This part fixes a gearmotor to the side of a tracked robot. The motor's shaft carries a wheel with no outer bearing, so every blow on the wheel arrives here.

Zero is the wheel's axis lengthwise and the middle of the side frame in height.
- Two rails offer flat outer faces, 76 mm high overall with a gap between them. They end 53 mm behind the axis.
- M5 bolts go through them 43 mm behind, 43 mm ahead and 85 mm ahead, each 24 mm up and 24 mm down.
- The gearbox sits on the inner side with its axis 4 mm below zero. It has a 34 mm pilot and four M5 threads on a 44 mm circle, at 45 degrees.

Nothing may stand above or below the rails. Worst load: 570 N fore or aft at the wheel's centre, 58 mm outside the gearbox's face, with 10 N m of drive torque. We make two a year.

The bump sets the thickness. 570 N x 58 mm, taken by the bolt columns 86 mm apart, is 384 N at each. At the gearbox's screw holes, 27.4 mm from a column, that makes 10.5 N m. The pilot hole and two screw holes leave 48.6 mm of height there, so 3 mm steel sees 144 MPa. In 2 mm it would be about 325 MPa, past S235's yield.

The plate is therefore flat 3 mm sheet, laser cut and painted. It is 148 x 74 mm, flush with the rails' rear end and 1 mm inside their top and bottom. The length takes in the third pair of bolts with 10 mm beyond them.

The pilot hole is 34.3 mm, so the gearbox is centred by its nose. All ten bolt and screw holes are 5.5 mm.

The part in FreeCAD (millimetres):

```python
"""Rear motor plate. Spans both rails on the outside; the wheel's axis is at x = 0."""

import FreeCAD as App
import Part
from FreeCAD import Vector
from math import cos, radians, sin

CLEAR = {4: 4.5, 5: 5.5, 6: 6.6, 10: 10.5}
rail_length = 914
rail_x = 54  # the rails' middle; places along the robot count from a point 350 mm ahead of the wheel's axis
frame_bottom, frame_height = 72, 76
frame_mid = frame_bottom + frame_height / 2
rail_rear = rail_x - rail_length / 2
bolt_gauge = 14  # holes from the rails' top and bottom edges
bolt_row = frame_height / 2 - bolt_gauge
plate_t, plate_r = 3, 3
motor_plate_height = frame_height - 2  # 1 mm inside the rails' top and bottom
rear_plate_length = 148
rear_plate_bolts = (-393, -307, -265)  # the middle pair, close to the gearbox
rear_x = -350
track_t = 9
end_wheel_d = 194
end_z = track_t + end_wheel_d / 2
gearbox_nose = (34, 10)
gearbox_circle = 44
gearbox_screws = 4


def around(circle, count, angle=0):
    """Points on a pitch circle."""
    return [(circle / 2 * cos(a), circle / 2 * sin(a)) for a in (radians(angle + k * 360 / count) for k in range(count))]


rear_plate_holes = [(x - rear_x, z) for x in rear_plate_bolts for z in (-bolt_row, bolt_row)]


def gearbox_holes():
    """For the gearbox's nose and screws"""
    y0 = end_z - frame_mid
    holes = [Part.makeCylinder(gearbox_nose[0] / 2 + 0.15, plate_t + 2, Vector(0, y0, -1))]
    for x, y in around(gearbox_circle, gearbox_screws, 45):
        holes.append(Part.makeCylinder(CLEAR[5] / 2, plate_t + 2, Vector(x, y0 + y, -1)))
    return holes


plate = Part.makeBox(rear_plate_length, motor_plate_height, plate_t,
                     Vector(rail_rear - rear_x, -motor_plate_height / 2, 0))
plate = plate.makeFillet(plate_r, [e for e in plate.Edges if e.BoundBox.ZLength > plate_t / 2])
holes = [Part.makeCylinder(CLEAR[5] / 2, plate_t + 2, Vector(x, y, -1)) for x, y in rear_plate_holes]
plate = plate.cut(holes + gearbox_holes())

result = plate
Part.show(result)
```
